When a pair of shears closes, a rubber pad on the thumb ring meets the finger ring. This piece holds the pad and is the hard stop behind it.

Heights are from the face of a boss on the thumb ring:
- Boss: 5 mm wide and 5 mm thick, with rounded edges that leave a flat of about 4.2 × 3.4 mm; tapped M2.5 × 0.35 through about 4.2 mm. The thumb's liner is on the far side and must not be touched.
- Pad: 2.4 mm across, with a foot 2.8 mm across and 0.5 mm high; 1.85 mm long in all. It must not fall out.
- The finger ring stops at 2.35 when the pad just touches. It may come at most 0.57 mm closer, or the blades' edges are exposed.
- Up to 60 N at each closing, many thousands of times; it must not work loose.
- Oil, water, disinfectant. One per pair, 3,000 a year.

The hard stop sets the height. The rim may lie no lower than 2.35 - 0.57 = 1.78 mm, so I make the cup 1.9 mm high. The pad then stands 0.45 mm proud and cushions the blow before steel meets steel.

The socket is 2.2 mm across, a stock drill size, and 1.4 mm deep. It grips the 2.4 mm pad. A groove at its floor, 2.9 mm across and 0.5 mm high, lets the pad's foot spring out and lock. The cup is 4.2 mm across, which leaves 0.65 mm of wall at the groove. It overhangs the boss's flat by 0.4 mm at two sides, but still bears on about 7.5 mm², which 60 N loads with only 8 MPa. Its outer rim is rounded by 0.8 mm.

The threaded stem is 2.7 mm long, well short of the liner. A 2 mm neck under the cup lets it screw down flat. Adhesive on the thread holds it against the knocks.

303 suits a small piece made wholly on the lathe, and it is stainless.

The model, in CadQuery:

```python
"""Bumper seat."""

import cadquery as cq

STEM_THREAD = 2.5
STEM_NECK_D, STEM_NECK_L, STEM_L = 2, 0.9, 2.7  # screwed home, it ends inside the ring's wall
CUP_D, CUP_H, CUP_EDGE = 4.2, 1.9, 0.8  # its rim is the hard stop behind the pad
SOCKET_D, SOCKET_DEPTH = 2.2, 1.4
GROOVE_D, GROOVE_W = 2.9, 0.5  # at the socket's floor
PAD_Z = CUP_H - SOCKET_DEPTH


def stem():
    """Half the outline of the threaded stem, below the cup's shoulder at z = 0."""
    neck, thread = STEM_NECK_D / 2, STEM_THREAD / 2
    return [(0, -STEM_L), (neck, -STEM_L), (thread, thread - neck - STEM_L), (thread, -STEM_NECK_L), (neck, -STEM_NECK_L), (neck, 0)]


body = (
    cq.Workplane("XZ")
    .polyline([*stem(), (CUP_D / 2, 0), (CUP_D / 2, CUP_H), (0, CUP_H)])
    .close()
    .revolve(360, (0, 0), (0, 1))
    .faces(">Z")
    .edges()
    .fillet(CUP_EDGE)
    .faces(">Z")
    .workplane(origin=(0, 0, CUP_H))
    .hole(SOCKET_D, SOCKET_DEPTH)
)
groove = cq.Workplane("XY", origin=(0, 0, PAD_Z)).circle(GROOVE_D / 2).extrude(GROOVE_W)

result = body.cut(groove)
```
